The base joint of a robot arm turns a cast shoulder whose closed top hides the gear's screws. We need a piece between them that can be screwed to the gear first.

z = 0 is the top of the gear's output flange, z up.
- Output flange: Ø50, 2 mm thick, six M5 screws evenly spaced on Ø38, and one 3 mm dowel on the same circle, midway between two of them.
- The gear's fixed nose: Ø61.5, from z = −3 down; fixed screw heads start at z = −27.
- Shoulder: lowered from above, Ø74 bore, ledge at z = 8 with an Ø56 opening. A 6 mm dowel hangs 5 mm below the ledge, 32.5 mm off the axis and, seen from above, a quarter turn clockwise from the output's 3 mm dowel. Ten countersunk M3 screws come in radially at z = −10.3, evenly spaced, with the 6 mm dowel midway between two of them.
- Wires pass through the middle in an Ø14 bush.

Peak loads: 82 N m about the axis and 82 N m tilting. It runs dry, behind a seal. 600 a year.

The shape is a cap over the gear's nose: an 8 mm web that is screwed to the output, and a skirt that reaches down to the radial screws. I turn it from 6061-T6, as both centring fits are round.

A recess 1.5 mm deep takes the Ø50 flange, and the outside is Ø73.98 for the shoulder's bore. The skirt's bore of Ø63 clears the fixed nose by 0.75 mm all round and leaves 5.5 mm of wall, nearly two diameters of M3 thread. It ends at z = −17, well above the fixed screw heads.

The ten tightened radial screws carry the torque: 82 / (10 × 0.037) = 220 N each. The 6 mm dowel clocks the shoulder but can't take the peak alone: 82 / 0.0325 = 2.5 kN on a round pin that touches the flat slot wall along a 5 mm line gives about 1,800 MPa by Hertz, and 6061-T6, which yields at 275 MPa, would dent. The slot is radial and open to the rim, so dowel and bore don't fight over the centre. Tilting loads the worst radial screw with 4 × 82 / (10 × 0.074) = 440 N. With the torque's 220 N at right angles to it that makes 500 N, about 99 MPa in shear.

The model, in build123d:

```python
"""Shoulder hub. z is up, but the origin is where J1 and J2, the arm's first two axes, meet: 81.4 above the brief's z = 0."""

from typing import NamedTuple
from build123d import *

SHOULDER_HEIGHT = 223.4  # mounting face to J2
BASE_D = 90
SEAM = 1  # gap between two links
FOOT_HEIGHT = 128
DOWEL_TRAVEL = 0.4  # each way along a dowel's slot
BAND_WIDTH = 6.4
BAND_T = 1.5
CAM_W, GEAR_SPIGOT, CUP_GAP = 6.4, 2.5, 0.5
SEAL_W = 3
SEAL_BACK_T = 0.8
WAVE_GAP = 0.6  # for the wave washer before the front bearing
BEARING_LIP_T = 1
RETAINER_T = 1
PLATE_T = 3  # the flanges of front carrier and motor housing
OUTPUT_T = 2
PILOT_DEPTH = 1.5
CABLE_HOLE_D = 14
SPOT_FACE = 1  # by which the holes for the output's screws and dowel are cut past the web
LOW_POST = 5
HIGH_POST = 7
THIN_BOARD = 1
LARGE_BOARD_D = 54
WINDING_HEAD = 3
RING_T = 3.4
READER_H, AIR_GAP = 0.9, 0.4  # each ring is set on a feeler over its own reader
PLAY = 0.04
TIGHT = 0.01
CLOSE = 0.01  # play between hub and shoulder, on radius
LEAD_IN = 0.4
HUB_D = 74  # the shoulder's hub, with radial screws under the band


class Cartridge(NamedTuple):
    size: int  # of the strain wave gear
    gear_d: float
    gear_length: float
    cup_length: float
    bolt_circle: float
    bolt: int
    bolts: int
    race_d: float
    out_circle: float
    out_screw: int
    out_length: int
    web: float  # of the link on the output
    can_d: float
    stator_d: float
    stator_length: float
    rotor_d: float
    bearing: tuple  # name, outside, width, inner ring's outside
    brake_d: float
    brake_length: float
    board_d: float
    torque: tuple  # N m: joint rated, joint peak (the less of gear and motor), motor rated, brake
    grams: tuple  # gear, its output race, motor, brake

    bore = property(lambda c: c.gear_d + 2.5)
    bolt_seat = property(lambda c: c.gear_length - 12)
    seat = property(lambda c: c.gear_length + 2 * PLATE_T)
    pilot_d = property(lambda c: c.out_circle + 2 * c.out_screw + 2)
    flex_d = property(lambda c: round(c.size * 2.54, 1))
    spigot_d = property(lambda c: round(c.flex_d) + 3)
    nose_d = property(lambda c: c.race_d + 9.5)
    carrier_at = property(lambda c: c.gear_length - GEAR_SPIGOT)
    cup_end = property(lambda c: c.carrier_at - CUP_GAP)
    cup_at = property(lambda c: c.cup_end - c.cup_length)
    cam_at = property(lambda c: c.cup_end - CAM_W)
    washer_at = property(lambda c: c.carrier_at + SEAL_W + SEAL_BACK_T)
    front_bearing = property(lambda c: c.washer_at + WAVE_GAP)
    stator_at = property(lambda c: c.front_bearing + c.bearing[2] + 0.6)
    core_end = property(lambda c: c.stator_at + c.stator_length - WINDING_HEAD)
    rear_wall = property(lambda c: c.stator_at + c.stator_length + 1)
    rear_bearing = property(lambda c: c.rear_wall + BEARING_LIP_T)
    lip_d = property(lambda c: c.bearing[1] - 2.5)
    retainer_at = property(lambda c: c.rear_bearing + c.bearing[2])
    brake_at = property(lambda c: c.retainer_at + RETAINER_T)
    back = property(lambda c: c.brake_at + c.brake_length)
    encoder_at = property(lambda c: c.back + LOW_POST)
    drive_at = property(lambda c: c.encoder_at + THIN_BOARD + HIGH_POST)
    motor_ring_at = property(lambda c: c.encoder_at - READER_H - AIR_GAP - RING_T)
    output_ring_at = property(lambda c: c.encoder_at + THIN_BOARD + READER_H + AIR_GAP)
    tube_length = property(lambda c: c.output_ring_at + RING_T + 0.2)
    lead_r = property(lambda c: c.stator_d / 2 - 2.5)


LARGE = Cartridge(20, 80, 41, 29, 72, 4, 8, 52, 38, 5, 16, 8, 64, 60, 20, 35, ("6902", 28, 7, 19.2), 56, 12, LARGE_BOARD_D, (40, 82, 0.6, 0.8), (820, 160, 330, 190))


class Joint(NamedTuple):
    cartridge: Cartridge
    seam: float  # from the output face
    barrel_d: float
    housed: Location  # the cartridge in the link that holds it
    driven: Location  # the same in the link that it turns


def frame(origin, z, x):
    return Plane(origin, x, z).location


J1_OUTPUT = 140  # above the mounting face
J1 = Joint(LARGE, J1_OUTPUT - FOOT_HEIGHT - SEAM / 2, BASE_D, frame((0, 0, J1_OUTPUT), (0, 0, -1), (1, 0, 0)), frame((0, 0, J1_OUTPUT - SHOULDER_HEIGHT), (0, 0, -1), (1, 0, 0)))
PITCH = {2: 0.4, 2.5: 0.45, 3: 0.5, 4: 0.7, 5: 0.8, 6: 1, 8: 1, 10: 1, 12: 1, 18: 1, 25: 1.5, 30: 1.5}  # from M8 on, the fine threads of sockets and fittings
CLEARANCE = {2: 2.4, 2.5: 2.9, 3: 3.4, 4: 4.5, 5: 5.5, 6: 6.6}
REAM_RUN_OUT = 0.6
DOWN = (Align.CENTER, Align.CENTER, Align.MAX)
FLIP = Rot(180, 0, 0)


class Holes(NamedTuple):
    """Like holes, each going down the z axis of its place. kind: drilled, blind, flat, reamed, "reamed blind", sunk, tapped or "tapped through"."""

    places: list
    d: float
    depth: float
    kind: str = "drilled"

    def at(self, location):
        return self._replace(places=[location * place for place in self.places])


def drill(*groups):
    for places, d, depth, kind in groups:
        with Locations(*places):
            if kind == "sunk":
                Cone(d / 2 - depth, d / 2, depth, align=DOWN, mode=Mode.SUBTRACT)
            else:
                Cylinder(d / 2, depth, align=DOWN, mode=Mode.SUBTRACT)
            if kind == "tapped":
                Cylinder((d - PITCH[d]) / 2, depth + 2 * PITCH[d], align=DOWN, mode=Mode.SUBTRACT)
            if kind == "reamed blind":
                Cylinder(round(d - 0.2, 1) / 2, depth + REAM_RUN_OUT, align=DOWN, mode=Mode.SUBTRACT)


def circle(count, across, z, start=0, facing=1):
    """Places on a bolt circle that look along +z (facing 1) or -z."""
    return [Rot(0, 0, start + 360 * k / count) * Pos(across / 2, 0, z) * (FLIP if facing < 0 else Pos()) for k in range(count)]


def radial(count, r, z, start=0):
    return [Rot(0, 0, start + 360 * k / count) * Pos(r, 0, z) * Rot(0, 90, 0) for k in range(count)]


def outline(points, plane=Plane.XY):
    """A face through (x, y) corners; a third number rounds that corner."""
    with BuildSketch() as sketch:
        with BuildLine():
            Polyline(*[p[:2] for p in points], close=True)
        make_face()
        for p in points:
            if len(p) > 2:
                fillet(sketch.vertices().sort_by_distance(p[:2])[0], p[2])
    face = sketch.sketch.face()
    return plane * (face if face.normal_at().Z > 0 else -face)


def section(*points):
    """Half the section of a round piece through (diameter, z) corners; a third number chamfers that corner."""
    corners = [Vector(p[0] / 2, p[1]) for p in points]
    path = []
    for k, (p, corner) in enumerate(zip(points, corners)):
        beside = (corners[k - 1], corners[(k + 1) % len(corners)])
        path += [corner + (other - corner).normalized() * p[2] for other in beside] if len(p) > 2 else [corner]
    return outline([(v.X, v.Y) for v in path], Plane.XZ)


class Slot(NamedTuple):
    """A milled slot, down from its place and along that place's x; travel is each way from the middle."""

    place: Location
    width: float
    travel: float
    depth: float

    def room(self):
        return tongue(self.width, 2 * self.travel, -self.depth).moved(self.place * Pos(-self.travel, 0))


def tongue(width, reach, height, taper=0):
    """A bar with round ends along +x; here it cuts the dowel's slot."""
    with BuildPart() as boss:
        with BuildSketch():
            with Locations((reach / 2, 0)):
                SlotCenterToCenter(reach, width)
        extrude(amount=height, taper=taper)
    return boss.part


def output_places(c, z, facing):
    return circle(6, c.out_circle, z, 30, facing)


def dowel_place(c, z, facing):
    return circle(1, c.out_circle, z, 180, facing)


def cup_holes(joint):
    c = joint.cartridge
    return [Holes(output_places(c, -OUTPUT_T, 1), CLEARANCE[c.out_screw], c.web + SPOT_FACE).at(joint.driven),
            Holes(dowel_place(c, -OUTPUT_T, 1), 3 + PLAY, c.web + SPOT_FACE, "reamed").at(joint.driven)]


SHOULDER_RIM = FOOT_HEIGHT + 0.5 - SHOULDER_HEIGHT
SKIRT_END = SHOULDER_RIM - 3.5
HUB_TOP = J1_OUTPUT + OUTPUT_T + LARGE.web - SHOULDER_HEIGHT
HUB_LEDGE_T = 5
HUB_DOWEL = circle(1, 65, HUB_TOP, 90)[0]  # the pilot centres the shoulder, one dowel in a radial slot clocks it, and the radial screws carry J1's torque
LEDGE_HOLE = Holes([HUB_DOWEL * FLIP], 6, HUB_LEDGE_T, "reamed")
HUB_SLOT = Slot(HUB_DOWEL * Pos(2.5, 0), LEDGE_HOLE.d + 2 * TIGHT, 2.5 + DOWEL_TRAVEL, 5.5)  # open to the rim
HUB_SCREWS, SKIRT_PLACES, HUB_PLACES = (radial(10, r, SHOULDER_RIM + BAND_WIDTH / 2) for r in (BASE_D / 2 - BAND_T - 1.15, BASE_D / 2 - BAND_T, HUB_D / 2))
HUB_BORE = LARGE.nose_d + 1.5
HUB_RIM_HOLES = Holes(HUB_PLACES, 3, (HUB_D - HUB_BORE) / 2 + 0.1, "tapped through")

face = HUB_TOP - LARGE.web
with BuildPart() as hub:
    revolve(section((LARGE.pilot_d, face - PILOT_DEPTH, LEAD_IN), (HUB_BORE, face - PILOT_DEPTH), (HUB_BORE, SKIRT_END, LEAD_IN), (HUB_D - 2 * CLOSE, SKIRT_END, LEAD_IN),
                    (HUB_D - 2 * CLOSE, HUB_TOP, 0.8), (CABLE_HOLE_D, HUB_TOP, 1), (CABLE_HOLE_D, face), (LARGE.pilot_d, face)), Axis.Z)
    add(HUB_SLOT.room(), mode=Mode.SUBTRACT)
    drill(*cup_holes(J1), HUB_RIM_HOLES)

result = hub.part
```
